Two of these per car carry the driven rear axle of a toy buggy, so 100,000 a year. Datum: the outer end of the plastic tube that each sits in; distances run along the axle.

- Tube: split lengthwise, its halves screwed together round the part. Bore 3.96 mm, 3.3 mm deep, outside diameter 7 mm.
- Axle: nickel-plated steel, 2.0 mm. Knurls near its ends measure 2.08 mm over the crests and have to pass through at assembly.
- Wheel hub: its 5 mm end face turns with the axle, 1.35 mm outside the datum, and should normally not touch.

The axle turns at 500 rpm without oil. Its load is about 0.4 N when running and 10 N for a moment when a child leans on the car. The part must not slide into the tube.

A hard, round bearing is wanted in a soft plastic seat. Brass runs on plated steel without oil at this load, and a small flanged piece can be headed from wire at this volume with little waste.

The bore is sized with a drill to 2.1 mm: a running fit on the axle that also lets the 2.08 mm knurls through. It is 3.85 mm long with the flange, 3.55 mm of it straight, so a 10 N push gives 10 / (2 x 3.55) = 1.4 MPa on average.

The outside is 4.0 mm, so the two halves of the tube squeeze it by 0.04 mm and keep it from turning. It is 3 mm long and stops 0.3 mm short of the seat's floor, so that the flange always seats first.

The flange is 5.6 mm across and 0.85 mm thick, which leaves 0.5 mm to the wheel's hub. The inner end has 0.3 mm chamfers inside and out.

The part in CadQuery (millimetres):

```python
"""Axle bush."""

import cadquery as cq

LEAD_IN = 0.3
AXLE_D = 2
AXLE_PLAY = 0.1
BUSH_D, BUSH_L, BUSH_FLANGE_D, BUSH_FLANGE_T = 4, 3, 5.6, 0.85

bush = (
    cq.Workplane("XY")
    .circle(BUSH_FLANGE_D / 2)
    .extrude(BUSH_FLANGE_T)
    .faces("<Z")
    .workplane()
    .circle(BUSH_D / 2)
    .extrude(BUSH_L)
    .faces("<Z")
    .edges()
    .chamfer(LEAD_IN)
    .faces("<Z")
    .workplane()
    .cskHole(AXLE_D + AXLE_PLAY, AXLE_D + AXLE_PLAY + 2 * LEAD_IN, 90)
)

result = bush
```
